Ahead of a ducted propeller, a carrier must hold a flooded motor in the middle of the stream, against 160 N of thrust and 1.8 N m of torque; two for each of 100 boats a year. Along the shaft, forward from the transom, the motor's bearing tube has a flange face at x 105 and a 23 mm spigot up to x 116, where a nose cone 46 mm across sits, and two M3 screws on a 15.5 mm radius, at 0 and 180 degrees (0 is to port, 90 up), clamp cone, carrier and flange together. Three motor cores with plugs of 5.2 mm must pass at a 15 mm radius, at 60, 90 and 120 degrees, and the duct offers four round pockets, open to its 82 mm bore, 10 mm across and 12 deep, on a 40 mm radius at 45 degrees, from its mouth at x 114, each with a hole for a 2.9 mm screw from outside at x 108.

Each of four arms takes 40 N of the thrust. From its foot at 40 mm to the hub's edge at 23 is a lever of 17 mm, so it bends with 680 N mm. The arm is an ellipse, 10.4 mm along the stream and 7.2 across, with a section modulus of 76 mm³: 9 MPa. The torque puts 11 N across each arm and adds 11 × 17 / 53 = 4 MPa. PA12 carries both easily. The ellipse also disturbs the water ahead of the propeller less than a round arm of that strength.

Sintering makes hub, arms and core passages in one piece, with no mould for 200 a year.

The hub is 46 mm across, to run on from the nose cone, and fills the 11 mm between flange and cone. Its 23.3 mm bore centres on the spigot. The passages are 6 mm slots open to the bore, with the ribs between them cut blunt. The feet are 9.8 mm across for the 10 mm pockets, with 2.3 mm pilot holes for the screws.

The part in CadQuery (millimetres):

```python
"""Thruster base. A hub on four streamlined arms, whose feet sit in the duct's mouth.

Here z runs along the shaft, forward from the transom: it is the brief's x. The program's own x points to port, and y up.
"""

import math
import cadquery as cq

DUCT_X = 15
DUCT_L = 99
DUCT_D = 96
DUCT_END = DUCT_X + DUCT_L
HUB_D = 46
TUBE_SPIGOT = 23
BASE_X, BASE_END, ARM_X, ARM_R, ARM_FOOT_D, ARM_FOOT_L = 105, 116, 108, 40, 10, 12
NOSE_SCREW_R = 15.5
LEAD_R = 15
LEAD_HOLE = 5.5
LEAD_ANGLES = (120, 90, 60)


def polar(radius, angle):
    return radius * math.cos(math.radians(angle)), radius * math.sin(math.radians(angle))


LEAD_HOLES = [polar(LEAD_R, angle) for angle in LEAD_ANGLES]

arm_root = cq.Plane(origin=(HUB_D / 2 - 2, 0, ARM_X + 2.5), xDir=(0, 0, -1), normal=(1, 0, 0))
foot = cq.Workplane("XY", origin=(ARM_R, 0, DUCT_END)).circle(ARM_FOOT_D / 2 - 0.1).extrude(-ARM_FOOT_L)
arm_screw = cq.Workplane("YZ", origin=(DUCT_D / 2, 0, ARM_X)).circle(2.3 / 2).extrude(-14)
arm = (
    cq.Workplane(arm_root)
    .ellipse(5.2, 3.6)
    .transformed(offset=(2.5, 0, ARM_R - (HUB_D / 2 - 2)))
    .ellipse(5.2, 3.6)
    .loft()
    .union(foot)
    .cut(arm_screw)
)

base = cq.Workplane("XY", origin=(0, 0, BASE_X)).circle(HUB_D / 2).extrude(BASE_END - BASE_X)
for k in range(4):
    base = base.union(arm.rotate((0, 0, 0), (0, 0, 1), 45 + 90 * k))

base = (
    base.faces(">Z")
    .workplane(origin=(0, 0, BASE_END))
    .hole(TUBE_SPIGOT + 0.3)
    .pushPoints([(NOSE_SCREW_R, 0), (-NOSE_SCREW_R, 0)])
    .hole(3.4)
)

# the ways for the cores are open to the bore
ways = (
    cq.Workplane("XY", origin=(0, 0, BASE_X))
    .polyline([(0, 0), *LEAD_HOLES[::-1]])  # the ribs between them end blunt
    .close()
    .extrude(BASE_END - BASE_X)
)
for angle in LEAD_ANGLES:
    ways = ways.union(
        cq.Workplane("XY", origin=(0, 0, BASE_X))
        .pushPoints([polar(LEAD_R / 2, angle)])
        .slot2D(LEAD_R + LEAD_HOLE + 0.5, LEAD_HOLE + 0.5, angle)
        .extrude(BASE_END - BASE_X)
    )

result = base.cut(ways)
```
